Four hundred a year are needed of the rear cover of a 2.9 kg walking robot's torso, which must take a backward fall from standing. Datum: midway between the hip axes, y backward, z up, in mm. It meets the chest cover at y = 0, where that starts at z = 35, 125 wide, and is 131 wide from z = 64 to 108. Four M3 threaded posts end at y = 64.2, at x = ±47, z = 25 and 91. A circuit board behind has three buttons at x = 0 and ±13, z = 58, reaching y = 69, lamps at x = ±20, and a rocker at z = 32 reaching y = 72. Sockets along the lower edges of two boards, at z = 21 and 22, face down and stay in use. Below, the battery door's hood reaches up to z = 17.5 and back to y = 75. A 24 mm shoulder horn turns in each flank at z = 84, y = 0; the neck needs 30 mm radius above z = 97, growing from z = 109 to 35 mm at z = 114. Arm leads leave each flank near y = 36, z = 98, and the head's leads leave behind the neck, near y = 40. A 6 W computer inside needs air.

A curved cover with many openings suits injection-moulded ABS, with a 2.2 mm wall. It parts at the seam and draws straight backward, so every opening has to run along y or be open to the seam. That is why the arm leads pass notches open at the front edge. The cover can then also slide on over leads that are already plugged in.

The back is flat at y = 76. Four bosses stand on the posts, so a fall presses on the columns, and on the boards only where the posts clamp them. The screw heads lie in wells. Buttons and lamps share a field sunk 5.7 mm, with 10 mm finger holes, and the rocker's tip lies nearly 4 mm inside its window, so the floor can't press them.

Eleven upright slots at z = 82 let warm air out. The lower edge runs at z = 18 across the back, just above the battery door's hood, rises to z = 35 at the seam, and leaves the underside open to the sockets.

The model, in FreeCAD:

```python
"""Back shell."""

from math import cos, radians, sin, tan
import FreeCAD as App
import Part
from FreeCAD import Vector

Y = Vector(0, 1, 0)
T = 1.5  # sheet of the frame that the posts stand on
WALL = 2.2  # shell wall
DRAFT = 1
M3_CLEAR = 3.4
SERVO_SIDE, SERVO_FACE = 13, 23.5  # from the shoulder axis up to the deck under the neck; from y = 0 back to the frame
HORN_D = 24
SHOULDER_RISE = 84
DECK_Z = SHOULDER_RISE + SERVO_SIDE
PC_Z = 58
BOARD_T = 1.6
PC_HOLES = [(x, PC_Z + z) for x in (-47, 47) for z in (-33, 33)]
PC_POST = 10
BOARD_POST = 18
SHELL_POST = 8
PC_Y = SERVO_FACE + T + PC_POST
CONTROLLER_Y, CONTROLLER_Z = PC_Y + BOARD_T + BOARD_POST, 55
POST_END = CONTROLLER_Y + BOARD_T + SHELL_POST
BUTTONS, LAMPS = [(x, 3) for x in (-13, 0, 13)], [(-20, 3), (20, 3)]  # mode, start and reset; servo supply and status
SWITCH_AT = (0, -23)
SHELL_ROWS = [(-24, 52, 79), (-2, 55, 80), (20, 59.5, 81), (42, 64, 81), (64, 65.5, 81), (86, 65.5, 81), (108, 65.5, 80), (130, 64, 78)]  # height, half width, depth
SEAM = 0.25
BREAST_X = 49.5
BREAST_RISE = 3
BACK_Y = 76
SHOULDER_TOP, COLLAR_TOP, NECK_FLOOR, NECK_R = 113, 119.5, 104.5, 30
VENT, VENT_PITCH, VENT_Z = (16, 2.4), 6, 82
KEY_WELL, KEY_WELL_DEPTH, SWITCH_WINDOW = (50, 18), 5.7, (25, 18)  # buttons and rocker lie sunk in the back, where the floor can't press them
ARM_NOTCH_Y, ARM_NOTCH_Z = 44, (94, 101.5)  # open to the seam, so that the shell slides over the arms' leads


def outline(*corners):
    """A face through corners (x, y), or (x, y, radius) where it is rounded."""
    points = [Vector(corner[0], corner[1], 0) for corner in corners]
    turns = []
    for i, corner in enumerate(corners):
        point = points[i]
        if len(corner) == 2:
            turns.append((point, None, point))
            continue
        radius = corner[2]
        before = (points[i - 1] - point).normalize()
        after = (points[(i + 1) % len(points)] - point).normalize()
        half = before.getAngle(after) / 2
        reach = radius / tan(half)
        middle = point + (before + after).normalize() * (radius / sin(half) - radius)
        turns.append((point + before * reach, middle, point + after * reach))
    edges = []
    for (start, middle, end), following in zip(turns, turns[1:] + turns[:1]):
        if middle is not None:
            edges.append(Part.Arc(start, middle, end).toShape())
        edges.append(Part.LineSegment(end, following[0]).toShape())
    return Part.Face(Part.Wire(edges))


def both_sides(*half):
    """An outline that is symmetric about its y axis."""
    return outline(*half, *[(-x, *rest) for x, *rest in reversed(half) if x])


def across(y, face):
    """The face set upright at y, seen from the front."""
    return face.transformed(App.Placement(Vector(0, y, 0), App.Rotation(Vector(1, 0, 0), 90)).toMatrix())


def sideways(face, reach):
    """A prism of a face drawn in y and z, reaching out to both sides."""
    place = App.Placement(Vector(-reach, 0, 0), App.Rotation(Vector(1, 1, 1), 120))
    return face.transformed(place.toMatrix()).extrude(Vector(2 * reach, 0, 0))


SHELL_LEAN = tan(radians(2))
SHOULDER_LINE = [(14, SHOULDER_TOP - 0.6, 60), (BACK_Y, 101, 7), (BACK_Y, -30)]
COLLAR_LINE = [(47, COLLAR_TOP - 1.3, 6), (53, 100), (53, -30)]
HEM = [(50.3, 16, 10), (72, 50)]


def hull(inset, rise=0):
    """The crowned body of a shell, lofted through the rows; rise makes it deeper."""
    fullness = 5
    rows = []
    for z, half, back in SHELL_ROWS:
        wide, deep, points = half - inset, back + rise - inset + 2, []
        for turn in map(radians, range(0, 181, 9)):
            reach = (abs(cos(turn)) ** fullness + abs(sin(turn)) ** fullness) ** (-1 / fullness)
            depth = deep * reach * sin(turn)
            points.append(Vector((wide - SHELL_LEAN * depth) * reach * cos(turn), depth - 2, z))
        pace = abs(points[1].y - points[0].y)
        curve = Part.BSplineCurve()
        curve.interpolate(
            Points=points,
            InitialTangent=Vector(-SHELL_LEAN, 1, 0) * pace,
            FinalTangent=Vector(-SHELL_LEAN, -1, 0) * pace,
            Parameters=[float(i) for i in range(len(points))],
        )
        rows.append(Part.Wire([curve.toShape(), Part.LineSegment(points[-1], points[0]).toShape()]))
    return Part.makeLoft(rows, True, False, False, 8)


def side_view(top, line, inset):
    face = outline((-6, -30), (-6, top), *line)
    if inset:
        face = face.makeOffset2D(-inset, 2)
    return sideways(face, 80)


def shell_body(inset):
    """Flanks and shoulders, the collar that stands above them, and the valley for the neck."""
    flanks = both_sides((BREAST_X - inset, -6), (BREAST_X - inset - 80 * tan(radians(DRAFT)), 74))
    flanks = flanks.translated(Vector(0, 0, -40)).extrude(Vector(0, 0, 180))
    breast = hull(inset, -BREAST_RISE).common(side_view(COLLAR_TOP, COLLAR_LINE, inset)).common(flanks)

    valley = both_sides((28, NECK_FLOOR, 10), (54, NECK_FLOOR + 30))
    if inset:
        valley = valley.makeOffset2D(inset, 2)
    valley = across(-6, valley).extrude(Vector(0, 1, -0.025) * 80)

    body = hull(inset).common(side_view(SHOULDER_TOP, SHOULDER_LINE, inset))
    return body.fuse(breast).removeSplitter().cut(valley)


def trimmed():
    """A shell's outside, from the seam and down to the hem."""
    hem = across(SEAM, both_sides(*HEM, (72, 140)))
    return shell_body(0).common(hem.extrude(Vector(0, 1, 0.03) * 80))


def shell_room():
    """A shell's inside, with the openings for neck and shoulders."""
    neck = Part.makeCylinder(NECK_R, 30, Vector(0, 0, DECK_Z))
    shoulders = Part.makeCylinder(HORN_D / 2 + 1.5, 140, Vector(-70, -0.5, SHOULDER_RISE), Vector(1, 0, 0))
    return shell_body(WALL).fuse(neck).fuse(shoulders).removeSplitter()


def post(x, z, start, end, d, taper=DRAFT):
    """A drafted boss or core pin along y, d across at its start."""
    length = end - start
    return Part.makeCone(d / 2, d / 2 + length * tan(radians(taper)), length, Vector(x, start, z), Y)


def key_well(wall):
    """The sunk field round the buttons and lamps; with a wall, its outside."""
    floor = BACK_Y - KEY_WELL_DEPTH - wall
    middle = CONTROLLER_Z + BUTTONS[0][1]
    rims = []
    for y in (floor, BACK_Y + 1):
        grow = wall + (y - floor) * tan(radians(10))
        wide, high = KEY_WELL[0] / 2 + grow, KEY_WELL[1] / 2 + grow
        face = both_sides((wide, middle - high, 5 + grow), (wide, middle + high, 5 + grow))
        rims.append(across(y, face).OuterWire)
    return Part.makeLoft(rims, True, True)


def vent(x):
    """An upright slot with round ends."""
    side, rise = VENT[1] / 2, (VENT[0] - VENT[1]) / 2
    low, high = VENT_Z - rise, VENT_Z + rise
    a, b = Vector(x + side, low, 0), Vector(x + side, high, 0)
    c, d = Vector(x - side, high, 0), Vector(x - side, low, 0)
    return Part.Face(Part.Wire([
        Part.LineSegment(a, b).toShape(),
        Part.Arc(b, Vector(x, high + side, 0), c).toShape(),
        Part.LineSegment(c, d).toShape(),
        Part.Arc(d, Vector(x, low - side, 0), a).toShape(),
    ]))


def back_shell_form():
    form = trimmed()
    for x, z in PC_HOLES:  # wells for the screw heads
        form = form.cut(post(x, z, POST_END + WALL, BACK_Y + 1, 6.6))
    return form.cut(key_well(0))


def back_shell_hollow():
    """A bare cover: nothing is wired to it. It is open below, where the ports and the two supply sockets look down."""
    low, high = ARM_NOTCH_Z
    hollow = shell_room().cut(key_well(WALL))
    # way for the head's leads
    head_way = both_sides((13, 20), (11, 44, 6)).translated(Vector(0, 0, DECK_Z)).extrude(Vector(0, 0, 30))
    # ways for the arms' leads
    arm_ways = sideways(outline((-2, low - 6), (ARM_NOTCH_Y, low, 3), (ARM_NOTCH_Y, high, 3), (-2, high + 1)), 70)
    hollow = hollow.fuse(head_way).fuse(arm_ways).removeSplitter()
    for x, z in PC_HOLES:
        hollow = hollow.cut(post(x, z, POST_END, BACK_Y + 1, 10))
        hollow = hollow.fuse(post(x, z, POST_END - 1, POST_END + WALL + 1, M3_CLEAR + 0.1, -DRAFT / 2))

    depth = KEY_WELL_DEPTH + WALL + 2
    wide, high, middle = SWITCH_WINDOW[0] / 2, SWITCH_WINDOW[1] / 2, CONTROLLER_Z + SWITCH_AT[1]
    faces = [both_sides((wide, middle - high, 3), (wide, middle + high, 3))]  # the rocker's tip lies 3.8 deep
    faces += [vent(i * VENT_PITCH) for i in range(-5, 6)]
    openings = [across(BACK_Y + 1, face).extrude(Y * -depth) for face in faces]
    for d, places in ((10, BUTTONS), (2, LAMPS)):  # a fingertip reaches 2 mm in; the buttons lie 1 deep
        for x, z in places:
            openings.append(Part.makeCylinder(d / 2, depth, Vector(x, BACK_Y + 1, CONTROLLER_Z + z), Y * -1))
    return hollow.multiFuse(openings).removeSplitter()


result = back_shell_form().cut(back_shell_hollow()).removeSplitter()
Part.show(result)
```
